Where a drone's arm leaves the hub, this part steadies its two carbon tubes, 477 mm from the hub's middle. Another fitting 88 mm further in already holds them lengthwise. The tubes are 60 mm in diameter, with their axes 58 mm above and below the point midway between two hub plates. The tubes' walls are 2 mm thick, and an aluminium sleeve bonded inside each tube backs them here against crushing. The plates are 4 mm thick, 190 mm apart, and can be drilled to suit. The rotors lift with 1.2 kN net, 1,308 mm further out, and shake the arm at 25 to 47 Hz. The tubes slide in during assembly and must then sit without play. A 3 mm lead passes 28 mm to one side, 20 mm below the midpoint. The works needs 180 a year.

Tubes that slide in and then have no play call for a split clamp. I mill it from 7075, 22 mm thick and 80 mm wide, to stand between the plates.

Both bores are 60.2 mm. A 3 mm slit joins them through the middle, and two M6 screws, 10 mm above and below centre, close both at once. The metal bends mainly over the bores, where 6.9 mm remains. One half is drilled for clearance and the other tapped, so no nut has to be held inside the hub.

The middle is 48 mm wide, which shortens the screws and clears the lead by 2.5 mm.

Each end has two M6 threads, 32 mm either side of centre, to clamp the plate. Two 8 mm dowel holes at 21 mm let the clamp share the arm's moment with the inner fitting without slipping on the plates.

CAD program (FreeCAD, mm):

```python
"""Root clamp."""

import FreeCAD as App
import Part
from FreeCAD import Vector

PITCH = {3: 0.5, 4: 0.7, 5: 0.8, 6: 1, 8: 1.25, 10: 1.5, 12: 1.75, 16: 2}
CLEAR = {3: 3.4, 4: 4.5, 5: 5.5, 6: 6.6, 8: 9, 16: 16.5}
THREAD_DEPTH = {4: 10, 6: 14, 8: 15}  # of blind holes
LEAD_IN = 0.5
TUBE_Z = 58
TUBE_SEAT = 60.2  # takes the tube at its upper limit
SLIT = 3
HUB_H = 190
ROOT_T, ROOT_W, ROOT_WAIST, ROOT_WAIST_H, ROOT_CORNER = 22, 80, 48, 56, 8.5
ROOT_SCREW_Y, ROOT_PINCH_Z = 32, 10
DOWEL_Y = 21
DOWEL_SEAT = 7.98
DOWEL_DEPTH = 9
X, Y, Z = Vector(1, 0, 0), Vector(0, 1, 0), Vector(0, 0, 1)
BOTH = (1, -1)


def four(x, y):
    return [(a * x, b * y) for a in BOTH for b in BOTH]


def holes(part, mouths, d, depth, lead_in=0):
    """Each mouth is a point and the way out of the material."""
    part = part.cut([Part.makeCylinder(d / 2, depth, at - way * depth, way) for at, way in mouths])
    if lead_in:
        part = flare(part, mouths, d, lead_in)
    return part


def flare(part, mouths, d, lead_in):
    return part.cut([Part.makeCone(d / 2, d / 2 + lead_in, lead_in, at - way * lead_in, way)
                     for at, way in mouths])


def through_holes(part, mouths, d, depth, lead_in):
    part = holes(part, mouths, d, depth, lead_in)
    return flare(part, [(at - way * depth, way * -1) for at, way in mouths], d, lead_in)


def core_drill(d):
    return round(d - PITCH[d] + 0.01, 1)


def blind_threads(part, mouths, d):
    part = holes(part, mouths, d, THREAD_DEPTH[d])
    return holes(part, mouths, core_drill(d), THREAD_DEPTH[d] + 3 * PITCH[d])


def cross_screw_holes(part, points, width, d):
    """Along y at each (x, z): clearance on the +y half, thread on the other."""
    part = holes(part, [(Vector(x, width / 2, z), Y) for x, z in points], CLEAR[d], width / 2)
    return holes(part, [(Vector(x, -width / 2, z), Y * -1) for x, z in points], d, width / 2)


def centred_box(x, y, z, centre=Vector(0, 0, 0)):
    return Part.makeBox(x, y, z, centre - Vector(x / 2, y / 2, z / 2))


def root_body():
    """Stands between the hub's plates, across both tubes."""
    root = centred_box(ROOT_T, ROOT_W, HUB_H)
    for s in BOTH:
        notch = centred_box(ROOT_T, ROOT_W, ROOT_WAIST_H, Vector(0, s * (ROOT_WAIST + ROOT_W) / 2, 0))
        corners = [e for e in notch.Edges if abs(e.CenterOfMass.x) < 0.001 and e.BoundBox.XLength > ROOT_T / 2]
        root = root.cut(notch.makeFillet(ROOT_CORNER, corners))
    root = through_holes(root, [(Vector(ROOT_T / 2, 0, s * TUBE_Z), X) for s in BOTH], TUBE_SEAT, ROOT_T, LEAD_IN)
    root = blind_threads(root, [(Vector(0, y, s * HUB_H / 2), Z * s) for y, s in four(ROOT_SCREW_Y, 1)], 6)
    dowels = [(Vector(0, y, s * HUB_H / 2), Z * s) for y, s in four(DOWEL_Y, 1)]
    root = holes(root, dowels, DOWEL_SEAT, DOWEL_DEPTH)
    point = 0.3 * DOWEL_SEAT  # the drill's point
    return root.cut([Part.makeCone(0, DOWEL_SEAT / 2, point, at - way * (DOWEL_DEPTH + point), way)
                     for at, way in dowels])


clamp = root_body()
clamp = clamp.cut(centred_box(ROOT_T, SLIT, 2 * TUBE_Z))
clamp = cross_screw_holes(clamp, [(0, s * ROOT_PINCH_Z) for s in BOTH], ROOT_WAIST, 6)

result = clamp.removeSplitter()
Part.show(result)
```
